Cover and upper bearing plate for the gear train of a wind-up bath toy. Origin on the winding axis, z up from the plate that the cover stands on, millimetres.

- Main gear at the origin: tip radius 8.35, hub top at z 5.35, on a 2.5 shaft that runs on upward.
- Compound gear at (−6.36, −7.71): tip radius 7.1, collar top at z 5.65, journal 1.735.
- Output pinion at (−11, 0): tip radius 2.85, top at z 5.35; above it a 2.8 steel journal up to z 7.3, where a crank turns.
- Main gear and pinion may carry gate marks up to 0.3 high outside a 3.8 circle.
- Two pins, 2.0 at the foot and slightly tapered, at (−5.7, 9.87) and (5.7, −9.87), locate the cover and can hold it.
- Momentary loads: 149 N sideways on the output journal, 33 N upward on the main gear.
- 300,000 a year; runs wet.

Three bearings must line up with the plate below, so cover and bearings are a single ABS moulding, with room, pin holes and bearing holes formed by the same core. The pins' ends are heat-staked over its two ears.

Walls and roof are 1.2 mm. The room is drawn taut round the three gears, 0.4 to 0.45 mm clear of their tips at the rim, and is 5.8 mm high. That leaves 0.15 mm above the compound gear's collar. Over the other two, rings 3.8 across hang 0.3 mm from the roof. The gears run against these, also with 0.15 mm, and their gate marks pass outside.

The ring lengthens the output bearing to 1.5 mm. Less its lead-in, 149 / (2.8 x 1.15) = 46 MPa, about the yield of ABS. I accept that for a rare, short load, to be proven by test. The top ends at z 7.0, 0.3 below the crank.

The model, in FreeCAD:

```python
"""Gear case. Here the winding axis stands at (9, 0), and the plate that the cover stands on ends at z = -6.2."""

import FreeCAD as App
import Part
from FreeCAD import Vector
from math import acos, atan2, cos, degrees, hypot, radians, sin, tan

DRAFT = 1
CORE_DRAFT = 0.6
MODULE = 0.5
MAIN_TEETH, FIRST_TEETH, WHEEL_TEETH, SECOND_TEETH = 32, 8, 27, 9
ARBOR_AT, CRANK_AT = (9, 0), (-2, 0)
GATE_ROOM = 0.3
BEARING_PLAY = 0.08
LEAD_IN, LEAD_IN_ANGLE = 0.35, 30  # at the mouth of a bore
CASE_Z, FLOOR_T, PLATE_T, CHAMBER_H, GEAR_ROOM_H = -13, 1.2, 1.2, 4.4, 5.8
GEAR_ROOM_RADII = (8.8, 7.5, 3.3)
EAR_FROM_ARBOR = 11.4
EAR_TURNS = (120, -60)
EAR_D = 4.2
CASE_PIN_D = 2
CASE_PIN_PLAY = 0.05
THRUST_D = 3.8
CORNER_R = 0.35
SHAFT_D = 2.5
OUTPUT_JOURNAL_D = 2.8
JOURNAL_D = 1.8


def polar(r, angle, about=(0, 0)):
    return about[0] + r * cos(radians(angle)), about[1] + r * sin(radians(angle))


def bearing(a, b):
    return degrees(atan2(b[1] - a[1], b[0] - a[0]))


def apart(a, b):
    return hypot(b[0] - a[0], b[1] - a[1])


CHAMBER_Z = CASE_Z + FLOOR_T
DECK_Z = CHAMBER_Z + CHAMBER_H
ROOF_Z = DECK_Z + PLATE_T + GEAR_ROOM_H
TOP_Z = ROOF_Z + PLATE_T
FIRST_STAGE, SECOND_STAGE = MODULE * (MAIN_TEETH + FIRST_TEETH) / 2, MODULE * (WHEEL_TEETH + SECOND_TEETH) / 2
SPAN = apart(ARBOR_AT, CRANK_AT)
COMPOUND_AT = polar(FIRST_STAGE, 180 + degrees(acos((FIRST_STAGE ** 2 + SPAN ** 2 - SECOND_STAGE ** 2) / (2 * FIRST_STAGE * SPAN))), ARBOR_AT)
AXES = (ARBOR_AT, COMPOUND_AT, CRANK_AT)
EARS = tuple(polar(EAR_FROM_ARBOR, turn, ARBOR_AT) for turn in EAR_TURNS)
LEAD_IN_W = LEAD_IN * tan(radians(LEAD_IN_ANGLE))


def peg(d, z0, z1, at=(0, 0), draft=0):
    """A round pin or hole, d across at z0, that widens toward z1 by its draft."""
    base, way, length = Vector(*at, z0), Vector(0, 0, z1 - z0), abs(z1 - z0)
    if draft:
        return Part.makeCone(d / 2, d / 2 + length * tan(radians(draft)), length, base, way)
    return Part.makeCylinder(d / 2, length, base, way)


def bore(d, z0, z1, at=(0, 0), draft=0):
    """A hole from z0 up to z1, with a lead-in at z0."""
    length = z1 - z0
    end = d / 2 + length * tan(radians(draft))
    points = [(0, 0), (d / 2 + LEAD_IN_W, 0), (d / 2, LEAD_IN), (end, length), (0, length), (0, 0)]
    profile = Part.Face(Part.makePolygon([Vector(x, 0, z) for x, z in points]))
    return profile.revolve(Vector(0, 0, 0), Vector(0, 0, 1), 360).translated(Vector(*at, z0))


def prism(grow, z0, z1, draft=0):
    """The gear room's outline, grown, drawn from z0 up to z1, narrowing by its draft."""
    narrowing = (z1 - z0) * tan(radians(draft))
    return Part.makeLoft([gear_room(z0, grow), gear_room(z1, grow - narrowing)], True, True)


def rounded(solid, r=CORNER_R):
    """The solid with its highest face rounded off."""
    top = max(v.Z for v in solid.Vertexes)
    return solid.makeFillet(r, [e for e in solid.Edges if all(abs(v.Z - top) < 1e-4 for v in e.Vertexes)])


def belt(z, *circles):
    """The outline at z drawn taut round circles (centre, radius), listed anticlockwise."""
    pairs = list(zip(circles, (*circles[1:], circles[0])))
    normals = [bearing(a, b) - degrees(acos((ra - rb) / apart(a, b))) for (a, ra), (b, rb) in pairs]
    edges = []
    for ((a, ra), (b, rb)), leave, arrive in zip(pairs, normals, (normals[-1], *normals)):
        middle = arrive + (leave - arrive) % 360 / 2
        start, mid, end = [Vector(*polar(ra, angle, a), z) for angle in (arrive, middle, leave)]
        edges.append(Part.Arc(start, mid, end).toShape())
        edges.append(Part.LineSegment(end, Vector(*polar(rb, leave, b), z)).toShape())
    return Part.Wire(edges)


def case_pin_d(z):
    return CASE_PIN_D - 2 * (z - DECK_Z) * tan(radians(CORE_DRAFT))


def gear_room(z, grow=0):
    return belt(z, *[(at, r + grow) for at, r in zip(AXES, GEAR_ROOM_RADII)][::-1])


rim, ring_z = DECK_Z + PLATE_T, ROOF_Z - GATE_ROOM
part = rounded(prism(PLATE_T, rim, TOP_Z, DRAFT))
part = part.multiFuse([peg(EAR_D, rim, TOP_Z, at, -DRAFT) for at in EARS]).removeSplitter()
part = part.cut(rounded(prism(0, rim, ROOF_Z, DRAFT)))
part = part.multiFuse([peg(THRUST_D, ROOF_Z, ring_z, at) for at in (ARBOR_AT, CRANK_AT)])  # thrust rings over the main gear and the output pinion
for at in EARS:
    part = part.cut(bore(case_pin_d(rim) + CASE_PIN_PLAY, rim, TOP_Z, at, -CORE_DRAFT))
for at, d, mouth in zip(AXES, (SHAFT_D, JOURNAL_D, OUTPUT_JOURNAL_D), (ring_z, ROOF_Z, ring_z)):
    part = part.cut(bore(d + BEARING_PLAY, mouth, TOP_Z, at))

result = part
Part.show(result)
```
